One removable ring keeps the guide of a nitrogen gas spring in its tube. Sizes are diameters about the tube's axis unless noted.

- The tube has a 37 mm bore with a half-round groove of 1.05 mm radius, centred on the bore's surface.
- The guide pushes up from below with a hollow shoulder of 1 mm radius. Its 34.8 mm land then stands inside the ring.
- Peak thrust from guide to tube is 26.6 kN, pulsating with each stroke.
- The ring enters through the 37 mm bore while the guide is held lower down, and must open into the groove by itself.
- At service a toolroom hooks it out again.
- 10,000 are needed a year, for use in oil at up to 80 °C.

Both seats are round, so 2 mm round spring-steel wire fits them with 0.05 mm to spare in the tube's groove. Half of the wire lies in the tube and half over the guide's shoulder.

The thrust shears the wire along the bore. Over 320° the area is π x 37 x 2 x 320/360 = 207 mm², so 26.6 kN gives 129 MPa.

The 40° gap is set by fitting. In place, the centreline is 37 mm across and the gap measures 12.9 mm along it. To pass the bore the ring must close to a 35 mm centreline, which uses up π x 2 = 6.3 mm. The 6.6 mm left keeps the ends apart and leaves room for a hook.

The wire is coiled to a slightly larger diameter than the groove's, so the ring springs outward and stays seated. It is then cut, deburred and blackened.

The part in CadQuery (millimetres):

```python
"""Lock ring."""

import cadquery as cq

BORE_D = 37
LOCK_WIRE = 2
LOCK_GAP = 40
BORE_R = BORE_D / 2

result = (
    cq.Workplane("XZ")
    .moveTo(BORE_R, 0)
    .circle(LOCK_WIRE / 2)
    .revolve(360 - LOCK_GAP, (0, 0, 0), (0, 1, 0))
)
```
